A pusher motor has to be fixed to the blunt rear end of a soft-cored wing. The datum is the lower edge of the wing's rear face, on the centreline.

The rear face is 50 mm wide and 32 mm high, and the motor's leads pass over its top. The wing's flat underside runs forward from the datum. A belly sheet, 6 mm thick, begins 78 mm ahead; the bracket and the bolt heads must stay behind it and within its depth.

Four M3 bolts come up through the wing, 38 and 70 mm ahead of the datum and 17 mm to each side. The motor's cross-shaped mount takes four M3 screws from behind, 20 mm to each side of the motor's axis and 9 mm above and below it. The axis lies 18 mm above the datum; keep 9 mm diameter clear around it.

Thrust is at most 18 N forward. A hard landing puts 45 N downwards, 21 mm behind the rear face. Twenty a year.

An angle does both jobs: one leg stands against the rear face and the other runs forward under the wing. Stock 80 x 40 x 3 mm aluminium angle needs only sawing to 50 mm, milling, drilling and tapping, which suits 20 a year.

The foot keeps its full 80 mm. It ends 77 mm ahead of the rear face, 1 mm short of the belly sheet, and leaves 7 mm of metal beyond the front bolts' centres. The upright leg is milled down to 35 mm, level with the wing's top, so that the leads pass over it.

The landing load bends the foot most at the rear bolts: 45 N x 59 mm on 65 mm³ is 41 MPa, far below what 6063-T6 bears. Thrust only presses the leg against the wing.

The foot's holes are 3.4 mm, for clearance. The four in the leg are tapped M3 through 3 mm, because no nut could be reached behind them.

The model, in build123d:

```python
"""Motor bracket. The origin is the middle of the angle's outer corner, 3 mm behind and 3 mm below the datum; the foot runs forward along x.

REAR, BOLTS and MOTOR_Z are places on the wing: x aft from its nose, z up from the lower edges of its fins. There the datum is at x = 358, z = 47.
"""

from itertools import accumulate
from build123d import *

RIGHT, LEFT = 1, -1
SIDES = (RIGHT, LEFT)
SHEET = {1: 6, 2: 6, 3: 7, 4: 7, 5: 6, 6: 6}  # the layers' thicknesses, from the belly up
REAR, MOUNT_W = 358, 50  # the flat for the motor bracket
FIN_H = 120
ANGLE_FOOT = 80
ANGLE_T = 3
BOLTS = [(x, side * 17) for x in (288, 320) for side in SIDES]
M3 = 3
M3_CLEAR = 3.4
MOTOR_Z = 65
SHAFT_ROOM = 9
CROSS_HOLES = [(a * 20, b * 9) for a in SIDES for b in SIDES]
STACK = sum(SHEET.values())
MID = FIN_H / 2
UNDER = dict(zip(range(1, 8), accumulate(SHEET.values(), initial=MID - STACK / 2)))  # height of each layer's underside
TOP = UNDER[7]
BRACKET_H = TOP - UNDER[2] + ANGLE_T
BRACKET_AXIS = MOTOR_Z - UNDER[2] + ANGLE_T
FOOT_HOLES = [(REAR + ANGLE_T - x, y) for x, y in BOLTS]

with BuildPart() as bracket:
    with BuildSketch(Plane.XZ):
        Rectangle(ANGLE_FOOT, ANGLE_T, align=Align.MIN)
        Rectangle(ANGLE_T, BRACKET_H, align=Align.MIN)
    extrude(amount=MOUNT_W / 2, both=True)
    with BuildSketch():
        with Locations(*FOOT_HOLES):
            Circle(M3_CLEAR / 2)
    extrude(amount=ANGLE_T, mode=Mode.SUBTRACT)
    with BuildSketch(Plane.YZ):
        with Locations((0, BRACKET_AXIS)):
            Circle(SHAFT_ROOM / 2)
            with Locations(*CROSS_HOLES):
                Circle(M3 / 2)
    extrude(amount=ANGLE_T, mode=Mode.SUBTRACT)

result = bracket.part
```
